- Job: carry a crawler's drive wheel on a gearbox shaft and pass on the torque, 1.2 N m rated and 3.6 at stall.
- Datum: the wheel's inner face; distances run back toward the gearbox.
- Shaft: 6 mm, 5.5 over its flat. The flat starts 10 mm behind the datum and runs to the shaft's end, 3 mm in front of it.
- Wheel: 6 mm thick, 10.1 mm bore, four 3.1 mm holes on a 16 mm circle for M3 screws.
- Ball bearing: 25 mm bore, from 1 to 5 mm behind; its inner ring is 27.6 mm across.
- Four gearbox screw heads on a 26 mm circle, 5.7 mm across, their tops 10.35 mm behind.
- Felt dust washer, 17 mm outside and 4 thick, on the gearbox boss, whose face is 14.5 mm behind.
- Key access from the side, 7 mm behind, on the flat's side.
- Made 300 times a year.

Torque goes through the shaft's flat, so the bore is broached to the same D. At stall the loaded half of the flat, less 3.5 mm² for the set screw's hole, sees 3,600 / 1.1 / (1.66 × 13 - 3.5) = 180 MPa on average and about twice that at its edge. The edge may bed in during hard stalls, and I would test that.

The hub is turned from 6061 bar, with bore, recess and bearing seat in one chucking. A 1 mm recess at the back stops on the end of the flat and sets the hub's position. An M3 set screw, 7 mm behind the wheel, holds it there.

A 27 mm shoulder bears only on the bearing's inner ring. Behind the seat the body is 24 mm across and ends 0.85 mm short of the screw heads. A 12 mm nose passes between them and presses the felt from 4 to 3.5 mm.

A 10 mm spigot centres the wheel, and four M3 threads hold it.

The model, in CadQuery:

```python
"""Drive hub."""

import math

import cadquery as cq

HUB_PCD = 16
HUB_D, HUB_L, SPIGOT_D, SPIGOT_L, SET_SCREW_AT, LEAD_IN = 24, 11, 10, 3, 7, 0.4
HUB_RECESS, HUB_RECESS_L, RECESS_MOUTH = 6.4, 1, 7
HUB_SHOULDER, HUB_SHOULDER_T, HUB_NOSE, HUB_NOSE_L, HUB_RAMP = 27, 1, 12, 1.5, 1
BEARING_BORE = 25
BEARING_W = 4
SHAFT_D = 6
SHAFT_FLAT = 2.5


def hub_holes():
    return cq.Workplane("XY", origin=(0, 0, -HUB_L)).polarArray(HUB_PCD / 2, 45, 360, 4)


def shaft_section():
    half_flat = math.sqrt((SHAFT_D / 2) ** 2 - SHAFT_FLAT**2)
    return (
        cq.Workplane("XY")
        .moveTo(SHAFT_FLAT, -half_flat)
        .lineTo(SHAFT_FLAT, half_flat)
        .threePointArc((-SHAFT_D / 2, 0), (SHAFT_FLAT, -half_flat))
        .close()
    )


bearing_end = -HUB_SHOULDER_T - BEARING_W
profile = [
    (0, -HUB_L),
    (HUB_NOSE / 2 - LEAD_IN, -HUB_L),  # the nose passes between the heads of the motor's screws
    (HUB_NOSE / 2, -HUB_L + LEAD_IN),
    (HUB_NOSE / 2, -HUB_L + HUB_NOSE_L),
    (HUB_D / 2 - LEAD_IN, -HUB_L + HUB_NOSE_L),
    (HUB_D / 2, -HUB_L + HUB_NOSE_L + LEAD_IN),
    (HUB_D / 2, bearing_end - HUB_RAMP),
    (BEARING_BORE / 2, bearing_end),  # k5 for the bearing's inner ring
    (BEARING_BORE / 2, -HUB_SHOULDER_T),
    (HUB_SHOULDER / 2, -HUB_SHOULDER_T),
    (HUB_SHOULDER / 2, 0),
    (SPIGOT_D / 2, 0),
    (SPIGOT_D / 2, SPIGOT_L - LEAD_IN),
    (SPIGOT_D / 2 - LEAD_IN, SPIGOT_L),
    (0, SPIGOT_L),
]
hub = cq.Workplane("XZ").polyline(profile).close().revolve(360, (0, 0, 0), (0, 1, 0))

# broached to the gearbox shaft; the flat carries the torque
hub = hub.cut(shaft_section().extrude(HUB_L, both=True))

mouth = SHAFT_D / 2 + LEAD_IN
hub = hub.cut(cq.Workplane(obj=cq.Solid.makeCone(0, mouth, mouth, pnt=cq.Vector(0, 0, SPIGOT_L - mouth))))

# the recess's floor stops on the end of the shaft's flat
hub = hub.cut(cq.Workplane("XY", origin=(0, 0, -HUB_L)).circle(HUB_RECESS / 2).extrude(HUB_RECESS_L))
hub = (
    hub.faces("<Z")
    .edges(cq.selectors.RadiusNthSelector(0))
    .chamfer((RECESS_MOUTH - HUB_RECESS) / 2)
)

hub = hub.cut(hub_holes().circle(3 / 2).extrude(HUB_L + SPIGOT_L))
hub = hub.cut(cq.Workplane("YZ", origin=(0, 0, -SET_SCREW_AT)).circle(3 / 2).extrude(HUB_D))

result = hub
```
